The drivers, supplies and main circuit board of a kitchen machine go on one mounting panel, wired on the bench and put into the cabinet as a unit. We build 150 cabinets a year.

The cabinet is 257 mm wide inside and 1,058 mm high. Heights are from its floor, widths from its centre line. Four M5 standoffs on the back wall, 10 mm long, stand at ±105 mm, 182 and 1,022 mm up. A cable opening in that wall reaches from 47 to 147 mm and must stay free. Seen from the open front, the right wall has a door tab that stands 8 mm in, 967 mm up, and four screw ends that stand 7.5 mm in, between 389 and 880 mm up.

The panel carries four DIN rails, 232 mm long, at 257, 447, 627 and 787 mm, each held by two 4.2 mm tapping screws at ±108 mm. A circuit board sits above them, centred at 947 mm, on four M3 press-in standoffs (4.2 mm holes) at ±74 and ±44 mm from its centre. Everything together weighs about 6 kg. The cabinet is fan-cooled and may see damp air.

Six kilograms, and about three more for the panel itself, is a light load on four screws, so a flat sheet will do. What it must offer is thread for the tapping screws and enough stiffness to be carried in fully wired. A 2 mm sheet of stainless 304 gives both, as long as it is carried upright; held flat by its ends, it would sag about 24 mm. It needs no paint in damp air, so the rails' screws bite into bare metal.

It is laser-cut with all its holes in one pass: 5.5 mm for the M5 screws, 3.5 mm for the tapping screws and 4.2 mm for the board's standoffs. In 2 mm stainless, a hardened 4.2 mm tapping screw wants the full 3.5 mm: in a hole of 3.3 mm, 0.2 mm too small, it may seize or shear as it goes in. The board's standoffs must be the hardened kind for stainless sheet, as ordinary ones don't press into it. Nothing is drilled later, so the rails always land in the same place.

The panel is 240 mm wide, which leaves 8.5 mm to each wall, but only 0.5 mm to the door tab and 1 mm to the screw ends. So it goes in straight, kept a little to the left, and is held under its lower edge and by the top rail, as the sides have no room for fingers. It reaches from 167 to 1,037 mm. The lower edge thus stays 20 mm above the cable opening, and the upper one 21 mm under the roof. The corners are rounded to 4 mm, to spare hands and leads.

The part in build123d (millimetres):

```python
"""Panel. The cabinet's floor is at z = 73 and its centre line at y = 720; +x points to its back wall."""

from math import radians, sin, tan
from build123d import *

SIDES = (-1, 1)
CABINET_X = (-552, -352)
CABINET_Y = (590, 850)
CABINET_MID = sum(CABINET_Y) / 2
PANEL_X, PANEL_Z = CABINET_X[1] - 10, (240, 1110)
PANEL_SPOTS = [(CABINET_MID + s * 105, z) for s in SIDES for z in (255, 1095)]
DIN_Z, DIN_SCREW_Y = (330, 520, 700, 860), (CABINET_MID - 108, CABINET_MID + 108)
BOARD_Z = 1020
BOARD_HOLES = [(a * 74, b * 44) for a in SIDES for b in SIDES]
CLEAR = {3: 3.4, 4: 4.5, 5: 5.5, 6: 6.6, 8: 9, 10: 11}
PILOT = 3.5  # for a 4.2 tapping screw in 2 mm stainless sheet


def side(x):
    """The plane at x; sketches on it are (y, z), and it faces +x."""
    return Plane.YZ.offset(x)


def outline(points):
    """A face through corners (x, y), or (x, y, radius) where they are round."""
    corners, edges, ends = [Vector(p[0], p[1]) for p in map(tuple, points)], [], []
    for k, corner in enumerate(corners):
        radius = points[k][2] if isinstance(points[k], tuple) and len(points[k]) > 2 else 0
        back, on = (corners[k - 1] - corner).normalized(), (corners[(k + 1) % len(corners)] - corner).normalized()
        half = radians(back.get_angle(on)) / 2
        ends.append((corner + back * radius / tan(half), corner + on * radius / tan(half)))
        if radius:
            edges.append(Edge.make_three_point_arc(ends[-1][0], corner + (back + on).normalized() * radius * (1 / sin(half) - 1), ends[-1][1]))
    edges += [Edge.make_line(a[1], b[0]) for a, b in zip(ends, ends[1:] + ends[:1]) if (a[1] - b[0]).length > 1e-6]
    return Face(Wire(edges))


def oblong(x, y, radius=0):
    return [(x[0], y[0], radius), (x[1], y[0], radius), (x[1], y[1], radius), (x[0], y[1], radius)]


def plate(plane, points, t, mode=Mode.ADD):
    """Extrudes an outline by t from the plane."""
    extrude(plane * outline(points), t, dir=plane.z_dir, mode=mode)


def bosses(plane, spots, d, height, mode=Mode.ADD):
    add([Solid.make_cylinder(d / 2, height, Plane(plane.from_local_coords(tuple(s)[:2]), plane.x_dir, plane.z_dir)) for s in spots], mode=mode)


def holes(plane, spots, d, depth):
    bosses(plane, spots, d, depth, Mode.SUBTRACT)


face = side(PANEL_X - 2)
with BuildPart() as part:
    plate(face, oblong((CABINET_MID - 120, CABINET_MID + 120), PANEL_Z, 4), 2)
    holes(face, PANEL_SPOTS, CLEAR[5], 2)
    holes(face, [(y, z) for y in DIN_SCREW_Y for z in DIN_Z], PILOT, 2)
    holes(face, [(CABINET_MID + a, BOARD_Z + b) for a, b in BOARD_HOLES], 4.2, 2)

result = part.part
```
